This is the outer frame of a sliding wire shelf in a refrigerator chamber. Take the cabinet's front face and centreline as datum.

Run on to the datum, the side walls would stand at ±241 mm. They close in by 1.05° each toward the rear, and over the first 38 mm they flare out to ±255 mm at the front. Level ribs, 17 mm deep, carry the shelf's sides. At the frame's line they begin about 56 mm back. The shelf's rear rests against a cover at 432 mm, and its front should lie 5 to 15 mm behind the datum.

Cross bars are welded between the frame's sides at 145, 280 and 415 mm. Wires from front to rear are welded on top, and a guard at the rear.

The shelf carries 441 N, evenly spread. The frame's front then bears what lies within 67.5 mm of it, 71 N. The shelf is drawn out by hand, 185 mm to its stops, which also hold its rear down if it tips. It gets wet and is wiped with 70% ethanol. 36,000 a year.

A closed loop of 8 mm S355 rod does this. It is bent at a centreline radius of 12 mm and powder coated after the shelf is welded.

With the shelf pushed home, the front run is the longest unsupported length. Over 471 mm it sees 71 × 471 / 8 / 50.3 = 83 MPa, 23% of the steel's 355 MPa yield.

The loop is a trapezium that follows the walls: 470.6 mm between centrelines at the front, 455.3 mm at the rear, 418 mm deep. That leaves 1.5 mm between rod and wall on each side from the flare all the way back. When the shelf is drawn forward the gap grows, so it does not wedge between the walls.

The ends meet in a butt weld in the right side run, 185 mm behind the datum. With the shelf pushed home, the rod lies on its rib there and hardly bends. Fully drawn, the weld hangs ahead of the rib and has to bear bending.

The side runs set the rod's diameter. Fully drawn, 231 mm of the shelf hang ahead of the ribs and carry 441 × 231 / 418 = 244 N. At the rib's front end each side run bears 244 / 2 × 231 / 2 = 14,100 N mm. In a 6 mm rod alone that would be 14,100 / 21.2 = 665 MPa, 1.9 times its yield. The thin wires above cannot be counted on for the rest. The 8 mm rod sees 14,100 / 50.3 = 280 MPa, 79% of its yield.

The cross bars' designer is asked to make them 8 mm high, to match the rod, and 2 mm shorter at each end. If the drawn shelf tips, the 8 mm rod meets the ribs above about 1.5 mm sooner than a 6 mm rod would. The rear cross bar's ears, which then catch the stops above, must therefore grow from 16 to 18 mm, or the loaded shelf can slip out under them.

The model, in FreeCAD:

```python
"""Shelf frame. Its ends are butt-welded over the right rib"""

import math
import FreeCAD as App
import Part
from FreeCAD import Vector

LINER_HALF = 241
SIDE_DRAFT = 1.05
COVER_Y = 432
SHELF_FRONT = 10
ROD_D = 8  # for the side runs, which overhang the ribs when the shelf is drawn out
SHELF_REAR = COVER_Y - ROD_D / 2
SHELF_INSET = 5.5
SHELF_R = 12


def tan(degrees):
    return math.tan(math.radians(degrees))


def both(half):
    """A symmetric outline from its right half."""
    return half + [(-p[0], *p[1:]) for p in reversed(half)]


def bent_path(points, r):
    """Lines and arcs through corner points."""
    corners = [Vector(*p) for p in points]
    at, edges = corners[0], []
    for before, corner, after in zip(corners, corners[1:], corners[2:]):
        a, b = (corner - before).normalize(), (after - corner).normalize()
        half_angle = a.getAngle(b) / 2
        lead = r * math.tan(half_angle)
        start, end = corner - a * lead, corner + b * lead
        middle = corner + (b - a).normalize() * (r / math.cos(half_angle) - r)
        edges.append(Part.makeLine(at, start))
        edges.append(Part.Arc(start, middle, end).toShape())
        at = end
    return Part.Wire(edges + [Part.makeLine(at, corners[-1])])


def wall_x(y):
    return LINER_HALF - y * tan(SIDE_DRAFT)


SHELF_SIDE = [(wall_x(y) - SHELF_INSET, y, ROD_D / 2) for y in (184.99, SHELF_FRONT, SHELF_REAR, 185.01)]
SHELF_PATH = [SHELF_SIDE[0], *both([SHELF_SIDE[1]]), *both([SHELF_SIDE[2]])[::-1], SHELF_SIDE[3]]

path = bent_path(SHELF_PATH, SHELF_R)
start = Vector(*SHELF_PATH[0])
profile = Part.Wire(Part.makeCircle(ROD_D / 2, start, Vector(*SHELF_PATH[1]) - start))

result = path.makePipeShell([profile], True, False)
Part.show(result)
```
